- Joins a meter's display board to its housing and carries the nameplate in front of it.
- Datum: the housing's supporting edges are z = 0, forward positive; x and y from the centre, mm.
- Those edges lie beyond x ±48.7, in a recess 100.2 wide and 38.6 high. A clear cover closes it at z 1.9.
- Board: 96.6 x 34.6 x 1.6, front face at z -6.5, with 2.0 holes at (-45, -14), (11, 14), (44.5, 14) and (44.5, -14). It must be held without screws.
- Nameplate: film 95.4 x 38 x 0.2, with an opening 52.6 x 18 at (-21.4, 4.3) over the LCD, whose glass reaches z -0.7. A notch in its right edge, 5.1 wide and 14 high about y = 0, clears the LED and button.
- LED: 3 diameter at (45.6, 4.7).
- Button: 3.7 x 8.4 at (45.6, -2), kept in by a flange behind; pressed with a few newtons.
- Indoors; 40,000 a year.

There is 1.9 mm between the supporting edges and the clear cover, and the film needs 0.2 of it. I make the plate 1.6 mm thick, which leaves 0.1. At 99.8 x 38.2 mm it has 0.2 mm all round and bears about 1.2 mm on each side edge.

Four posts set the board 6.5 mm back, and 1.8 mm pegs enter its holes. Two pairs of clips, at x -30 and 34, hook behind it. They are 1.26 mm thick and reach 8.3 mm to the catch. They bend 0.4 mm as the board passes, so the strain is 1.5 x 1.26 x 0.4/8.3² = 1.1%, safe for polycarbonate.

The clips' barbs would normally need slides. Instead, slots through the plate let blades of the mould reach them from the front, so that two halves are enough. If the clips' inner faces were drafted from behind like their outer ones, they would lean away from the blades and at the catch lie 0.09 mm outside the slots, which would trap the blades. So the blades shape these faces too: they run on from the slots' outer edges, at y ±17.5, to ±17.4 at the catch, 0.1 mm clear of the board. The nameplate hides the slots. The button's hole has 0.2 mm a side and is smaller than the flange, which keeps the button in. The material is black and flame-retardant.

The part in build123d (millimetres):

```python
"""Display frame. The brief's z = 0, the housing's supporting edges, is at FRAME_Z = 60.4 here."""

from build123d import *

DRAFT = 0.5
PLAY = 0.2
RIB = 1.4
SNAP_W = 5
BARB_H = 2
LUG_BARB = 0.5
PLATE_H = 38
PLATE_Z = 62
WINDOW_AT, WINDOW = (-21.4, 4.3), (52.6, 18)
KEY_X = 45.6
LED_Y = 4.7
LED_D = 3
BUTTON_Y = -2
BUTTON = (3.7, 8.4)
BUTTON_R = 0.7
FRAME_W, FRAME_T, POST_D, PEG_D, CLIP_T = 99.8, 1.6, 3.2, 1.8, 1.25
FRAME_Z = PLATE_Z - FRAME_T
FLANGE_T = 1.2
KEY_PLAY = 0.3
SWITCH_H = 5
DISPLAY, DISPLAY_Z, BOARD_T = (96.6, 34.6), FRAME_Z - KEY_PLAY - FLANGE_T - SWITCH_H, 1.6
FRAME_POSTS, CLIP_X = [(-45, -14), (11, 14), (44.5, 14), (44.5, -14)], (-30, 34)
SIDES = (1, -1)
CUT = Mode.SUBTRACT


def level(root, tip):
    return Plane((0, 0, root), x_dir=(1, 0, 0), z_dir=(0, 0, tip - root))


def Block(width, height, root, tip, bevel=0, radius=0, mode=Mode.ADD):
    """A rectangular boss or pocket, drafted from its root to its tip."""
    with BuildPart() as block:
        with BuildSketch() as outline:
            Rectangle(width, height)
            if bevel:
                chamfer(outline.vertices(), bevel)
            if radius:
                fillet(outline.vertices(), radius)
        extrude(amount=abs(tip - root), taper=DRAFT)
    add(level(root, tip) * block.part, mode=mode)


def Peg(tip_d, root, tip, mode=Mode.ADD):
    """A round boss or hole, drafted from its root to its tip."""
    length = abs(tip - root)
    add(Solid.make_cone(tip_d / 2 + length / 100, tip_d / 2, length, level(root, tip)), mode=mode)


def barb(face, out, catch, tip):
    """A snap's section: square at the catch, with a lead-in from the tip."""
    Polygon((face - out / 2, catch), (face + out, catch), (face + out, catch + (tip - catch) / 5), (face - out / 2, tip), align=None)


clip_y, catch = DISPLAY[1] / 2 + 0.1, DISPLAY_Z - BOARD_T - PLAY
with BuildPart() as frame:
    Block(FRAME_W, PLATE_H + PLAY, FRAME_Z, PLATE_Z)
    with Locations(WINDOW_AT):
        Block(*WINDOW, PLATE_Z, FRAME_Z, mode=CUT)
    with Locations((KEY_X, LED_Y)):
        Peg(LED_D + PLAY, PLATE_Z, FRAME_Z, mode=CUT)
    with Locations((KEY_X, BUTTON_Y)):
        Block(BUTTON[0] + 2 * PLAY, BUTTON[1] + 2 * PLAY, PLATE_Z, FRAME_Z, radius=BUTTON_R + PLAY, mode=CUT)
    # Posts and clips for the display board
    with Locations(*FRAME_POSTS):
        Peg(POST_D, FRAME_Z, DISPLAY_Z)
        Peg(PEG_D, DISPLAY_Z, catch)
    with Locations(*[(x, 0) for x in CLIP_X]):
        with GridLocations(1, 2 * clip_y + CLIP_T, 1, 2):
            Block(SNAP_W + 2 * PLAY, CLIP_T + PLAY, FRAME_Z, catch - BARB_H)
        # The mould's blades pass the plate and shape the clips' inner faces down to the catch
        with GridLocations(1, 2 * clip_y + PLAY - RIB, 1, 2):
            Block(SNAP_W + 4 * PLAY, RIB, PLATE_Z, catch, mode=CUT)
    with BuildSketch(*[Plane.YZ.offset(x) for x in CLIP_X]):
        for s in SIDES:
            barb(s * clip_y, -s * LUG_BARB, catch, catch - BARB_H)
    extrude(amount=SNAP_W / 2, both=True)

result = frame.part
```
